The fixed foot of a 168 kg robot arm, 400 a year, stands on a steel frame and carries the arm's turning first joint. Heights are from the frame's top, x runs from the joint's vertical axis toward the connector box.

Below are four M16 bolts on a 300 mm square, and places for 12 mm dowels at x = ±112, y = ±150. The joint's reducer stands at height 161, centred by the lowest 3 mm of its 140 mm carrier, held from below by six M14 screws on a 90 mm circle and clocked by an 8 mm dowel at radius 52. The turret's skirt turns at height 226 on a felt ring, 161 to 167 mm in radius; its ceiling is at 232. Between them a flat band of leads, out to radius 155, rolls in a U of 100 mm radius on 1 mm pads; the thickest lead is 12 mm. The sheet box is 226 mm wide inside, from height 18 to 174, with M4 screws in each side at x = 144, heights 46, 80, 114 and 148. A stop block needs two M10 threads at x = 205, y = ±23, height 205. Grease leaves the reducer through the middle of its seat, by an M8x1 fitting and an 8 mm tube to the connector box. An M5 screw at radius 145, 35 degrees from x toward -y, clips the leads to the floor, and another on the end of the box's frame takes the earth lead.

Loads: 2.1 kN m overturning, 1,740 N m about the axis, and 30 kN sideways on the stop in a crash.

The shape is a pot with a pedestal in it: the pedestal takes the reducer, the pot's wall shelters the leads. Ductile iron suits it because the stop can be struck hard, and at 400 a year a sand casting on two cores makes wall, pedestal, box frame and stop lug in one piece.

The leads set the floor's height: 2 x 100 + 12 + 2 x 1 = 214 mm under the ceiling, so it lies at 18. The wall tapers from 13 to 9 mm and ends at 222, leaving 4 mm for the felt. The pedestal is hollow, with walls of about 10 mm, so that the M14 screws can go in from below through a 20 mm web.

The foot is 370 mm square and 16 mm thick, with spot faces for the bolts' washers. The box frame's sides are milled 0.3 mm inside the box so that it slides on; the roof stays as cast, 4 mm clear. A 110 x 56 mm window lets the leads in, and four 9 mm holes drain the floor.

The model, in CadQuery:

```python
"""Base. J1 is the joint that it carries, and the J1 loop is that joint's band of leads."""

import math
import cadquery as cq


def polar(r, angle):
    return r * math.cos(math.radians(angle)), r * math.sin(math.radians(angle))


def ring(count, circle):
    return [polar(circle / 2, 360 * (k + 0.5) / count) for k in range(count)]


def corners(x, y):
    return [(x, y), (-x, y), (-x, -y), (x, -y)]


PITCH = {4: 0.7, 5: 0.8}
TAP_DRILL = {4: 3.3, 5: 4.2}
CLEAR = {14: 15.5, 16: 18}
HEAD = {14: 21}  # ISO 4762
PRESS = 0.02  # comes off the bores of press fits
LEAD_IN = 0.5
NOTCH = 4
STOCK, SPOT_STOCK = 3, 2  # on the machined faces of castings, and on their spot faces
DRAFT = 2
CLIP_REACH, CLIP_SCREW = 25, 5  # reach: from the clip's axis to its screw

# the reducer's carrier
CARRIER, OUT_CIRCLE, OUT_SCREW = 140, 90, 14
DOWEL, DOWEL_AT = (8, 20), (52, 0)  # diameter, length
CARRIER_SCREWS = 6
CARRIER_SPIGOT = 3
CARRIER_GRIP = 20
GREASE_PLUG = 8

J1_DRIVE = 161  # in the base's frame and the turret's
BAND_R = 155
FOOT, FOOT_THICK, FOOT_CORNER, BOLT_SQUARE = 370, 16, 28, 300
WALL_FOOT_R, WALL_TOP_R, WALL_INSIDE_R, BASE_TOP = 173, 169, 160, 222
FLOOR = (6, 18)
RELIEF_R = 148
PEDESTAL_R, PEDESTAL_WALL, PEDESTAL_CEILING = (90, 78), 11, 139
BOSS_HALF, BOSS_END, BOSS_TOP, BOSS_WALL, BOSS_CORNER = 113, 180, 174, 11, 16  # the frame under the connector box, at the sizes of the box's inside
FRAME_PLAY, FRAME_GAP, FRAME_SILL = 0.3, 4, 26  # the frame's milled sides and its cast roof stay so far inside the box
WINDOW, WINDOW_Z = (110, 56), 54
STOP_LUG = (165, 228, 36, 180, 205)  # from, to, half width, underside, top
STOP_X, STOP_SCREWS = 205, [(0, 23), (0, -23)]
ZERO_RIB = (10, 2)
CLIP_ANGLE, CLIP_R = -35, 120  # the fixed end of the J1 loop
SLIDE_PAD = (106, BAND_R, 40)
LEDGE = (148, 156)
HOOD_FRONT = 135
HOOD_BOTTOM = 18
HOOD_SCREW_X, HOOD_SCREW_Z = 144, (46, 80, 114, 148)
GREASE_TUBE, GREASE_WAY_ANGLE, GREASE_WAY_Z = 8, 14, 38  # leads the J1 drain to the connector plate
HOOD_SEAT = (66, 156)


def revolved(points, radius=0):
    """A solid about z from its half section (r, z); radius rounds the corners that lie off the axis."""
    section = cq.Sketch().polygon([*points, points[0]])
    if radius:
        section = section.vertices("not <X").fillet(radius)
    return cq.Workplane("XZ").placeSketch(section).revolve(360, (0, 0, 0), (0, 1, 0))


def oblong(length, width, radius):
    return cq.Sketch().rect(length, width).vertices().fillet(radius)


def at(z, x=0, y=0):
    return cq.Workplane("XY", origin=(x, y, z))


def blind_hole(d, depth, core, deep):
    """The tool for a hole down from the origin: d to its depth, then the drill's core and point."""
    point = core / 2 * math.tan(math.radians(20))
    return revolved([(0, 0), (d / 2, 0), (d / 2, -depth), (core / 2, -depth), (core / 2, -deep), (0, -deep - point)])


def tapped_hole(d, depth):
    return blind_hole(d, depth, TAP_DRILL[d], depth + 3 * PITCH[d])


def placed(tool, plane, spots):
    return cq.Workplane(plane).pushPoints(spots).eachpoint(lambda loc: tool.val().moved(loc), True)


# foot and wall
top, pedestal_top = BASE_TOP + STOCK, J1_DRIVE + CARRIER_SPIGOT + STOCK
base = (
    at(-STOCK)
    .placeSketch(oblong(FOOT, FOOT, FOOT_CORNER))
    .extrude(FOOT_THICK + STOCK, taper=DRAFT)
    .faces(">Z").edges().fillet(4)
)
wall = cq.Solid.makeCone(WALL_FOOT_R, WALL_TOP_R, top - FOOT_THICK, pnt=cq.Vector(0, 0, FOOT_THICK))
base = (
    base.union(cq.Workplane(obj=wall))
    .edges()
    .filter(lambda e: e.geomType() == "CIRCLE" and abs(e.radius() - WALL_FOOT_R) < 0.01)
    .fillet(5)
)

# rib by which J1 is set to zero
rib = (
    cq.Workplane("XZ")
    .polyline([
        (-WALL_FOOT_R - ZERO_RIB[1], FLOOR[0]),
        (-WALL_INSIDE_R, FLOOR[0]),
        (-WALL_INSIDE_R, top),
        (-WALL_TOP_R - ZERO_RIB[1], top),
    ])
    .close()
    .extrude(ZERO_RIB[0] / 2, both=True)
)
base = base.union(rib)

# frame for the connector box, with stock on its sides, and the lug of the J1 stop
frame_x, frame_roof = WALL_INSIDE_R / 2, BOSS_TOP - FRAME_GAP
frame_length = BOSS_END - frame_x
frame_sides = at(FLOOR[0], frame_x).box(
    frame_length, 2 * (BOSS_HALF + SPOT_STOCK), BOSS_TOP - BOSS_CORNER - FLOOR[0], centered=(False, True, False)
)
opening_top = frame_roof - BOSS_WALL
frame_opening = (
    cq.Workplane("YZ", origin=(frame_x, 0, (FRAME_SILL + opening_top) / 2))
    .placeSketch(oblong(2 * (BOSS_HALF - BOSS_WALL), opening_top - FRAME_SILL, 6))
    .extrude(frame_length)
)
frame = (
    at(FLOOR[0], frame_x)
    .box(frame_length, 2 * (BOSS_HALF - FRAME_GAP), frame_roof - FLOOR[0], centered=(False, True, False))
    .edges("|X and >Z").fillet(BOSS_CORNER - FRAME_GAP)
    .union(frame_sides)
    .cut(frame_opening)
)
x0, x1, half, under, lug_top = STOP_LUG
lug = (
    at(under, (x0 - 10 + x1) / 2)
    .placeSketch(oblong(x1 - x0 + 10, 2 * half, 8))
    .extrude(lug_top + STOCK - under, taper=DRAFT)
)
base = base.union(frame).union(lug)

# ring-shaped room for the harness, and the hollow of the pedestal
room = revolved([
    (PEDESTAL_R[0], FLOOR[1]),
    (WALL_INSIDE_R, FLOOR[1]),
    (WALL_INSIDE_R, top + 20),
    (0, top + 20),
    (0, pedestal_top),
    (PEDESTAL_R[1], pedestal_top),
], 4)
hollow = revolved([
    (0, -20),
    (RELIEF_R + 2, -20),
    (RELIEF_R, FLOOR[0]),
    (PEDESTAL_R[0] - PEDESTAL_WALL + 1, FLOOR[0]),
    (PEDESTAL_R[1] - PEDESTAL_WALL + 3, PEDESTAL_CEILING),
    (0, PEDESTAL_CEILING),
], 4)
window = (
    cq.Workplane("YZ", origin=(RELIEF_R - 10, 0, WINDOW_Z))
    .placeSketch(oblong(*WINDOW, 14))
    .extrude(BOSS_END - RELIEF_R + 10)
)
base = base.cut(room).cut(hollow).cut(window)

# the ledge on which the upper run of the J1 loop lies when it is long
inner, outer, ledge_angle = SLIDE_PAD[0] - 4, WALL_INSIDE_R + 5, (SLIDE_PAD[2] + 4) / 2
ledge = (
    at(LEDGE[0])
    .moveTo(*polar(outer, -ledge_angle))
    .threePointArc((outer, 0), polar(outer, ledge_angle))
    .lineTo(*polar(inner, ledge_angle))
    .threePointArc((inner, 0), polar(inner, -ledge_angle))
    .close()
    .extrude(LEDGE[1] - LEDGE[0])
    .edges("|Z").fillet(5)
    .faces("|Z").edges().fillet(3)
)
base = base.union(ledge)

# milled faces of the foot, the rim and the stop, and the zero notch
base = (
    base.cut(at(0).rect(FOOT + 130, FOOT + 20).extrude(-STOCK - 1))
    .cut(at(BASE_TOP).circle(WALL_TOP_R + 12).extrude(STOCK + 1))
    .cut(at(lug_top, STOP_X).rect(52, 124).extrude(STOCK + 1))
    .cut(at(BASE_TOP - 8, -WALL_TOP_R - 3.5).slot2D(9, NOTCH).extrude(8))
)

# seat of the reducer's carrier; grease leaves by the drain in its middle
seat_top, seat_back = J1_DRIVE + CARRIER_SPIGOT, J1_DRIVE - CARRIER_GRIP
carrier_spots = ring(CARRIER_SCREWS, OUT_CIRCLE)
recess = revolved([
    (0, 0),
    (CARRIER / 2 + LEAD_IN, 0),
    (CARRIER / 2, -LEAD_IN),
    (CARRIER / 2, -CARRIER_SPIGOT),
    (0, -CARRIER_SPIGOT),
]).translate((0, 0, seat_top))
dowel_seat = blind_hole(DOWEL[0] - PRESS, DOWEL[1] / 2, DOWEL[0] - 0.2, DOWEL[1] / 2 + 1)
base = (
    base.cut(at(seat_top).circle(PEDESTAL_R[1] + 4).extrude(STOCK + 1))
    .cut(recess)
    .cut(at(seat_back).pushPoints(carrier_spots + [(0, 0)]).circle((HEAD[OUT_SCREW] + 3) / 2).extrude(-STOCK - 1))
    .cut(at(seat_back).pushPoints(carrier_spots).circle(CLEAR[OUT_SCREW] / 2).extrude(CARRIER_GRIP + 1))
    .cut(at(seat_back).circle(GREASE_PLUG / 2).extrude(CARRIER_GRIP + 1))
    .cut(dowel_seat.translate((*DOWEL_AT, J1_DRIVE)))
)

# holes in the foot: bolts, dowels and jacking screws
bolt_spots = corners(BOLT_SQUARE / 2, BOLT_SQUARE / 2)
jack_spots = corners(134, 172) + [(-165, 124), (-165, -124)]
base = (
    base.cut(at(FOOT_THICK - 2).pushPoints(bolt_spots).circle(32 / 2).extrude(3))
    .cut(at(0).pushPoints(bolt_spots).circle(CLEAR[16] / 2).extrude(FOOT_THICK + 1))
    .cut(at(0).pushPoints(corners(112, BOLT_SQUARE / 2)).circle(12 / 2).extrude(FOOT_THICK + 1))
    .cut(at(0).pushPoints(jack_spots).circle(10 / 2).extrude(FOOT_THICK + 3))
)

# drains of the floor, the clip's screw and the screws of the stop
clip_at = polar(CLIP_R + CLIP_REACH, CLIP_ANGLE)
base = (
    base.cut(at(FLOOR[1]).pushPoints(ring(4, 250)).circle(9 / 2).extrude(-FLOOR[1]))
    .cut(tapped_hole(CLIP_SCREW, 8).translate((*clip_at, FLOOR[1])))  # a long driver reaches it through the slot by which the leads go up into the turret
    .cut(at(lug_top, STOP_X).pushPoints(STOP_SCREWS).circle(10 / 2).extrude(-28))
)

# seats and screws of the hood on both sides of the frame
hood_tap = tapped_hole(4, 7)
for side in (1, -1):
    y = side * (BOSS_HALF - FRAME_PLAY)
    seat_at = (HOOD_FRONT - 2 + HOOD_SEAT[0] / 2, y, HOOD_BOTTOM - 1 + HOOD_SEAT[1] / 2)
    seat = (
        cq.Workplane(cq.Plane(seat_at, (1, 0, 0), (0, side, 0)))
        .placeSketch(oblong(*HOOD_SEAT, 10))
        .extrude(STOCK + 1)
    )
    side_plane = cq.Plane((0, y, 0), (1, 0, 0), (0, side, 0))
    taps = placed(hood_tap, side_plane, [(HOOD_SCREW_X, -side * z) for z in HOOD_SCREW_Z])
    base = base.cut(seat).cut(taps)

# earth screw, and the way of the grease tube through the pedestal
earth_plane = cq.Plane((BOSS_END, 0, WINDOW_Z), (0, 1, 0), (1, 0, 0))
earth_tap = placed(tapped_hole(5, 10), earth_plane, [(BOSS_HALF - BOSS_WALL / 2 - 1, 0)])
grease_plane = cq.Plane(
    (*polar(PEDESTAL_R[0], GREASE_WAY_ANGLE), GREASE_WAY_Z), (0, 0, 1), (*polar(1, GREASE_WAY_ANGLE), 0)
)
grease_way = cq.Workplane(grease_plane).circle((GREASE_TUBE + 2) / 2).extrude(-PEDESTAL_WALL - 4)
base = base.cut(earth_tap).cut(grease_way)

result = base
```
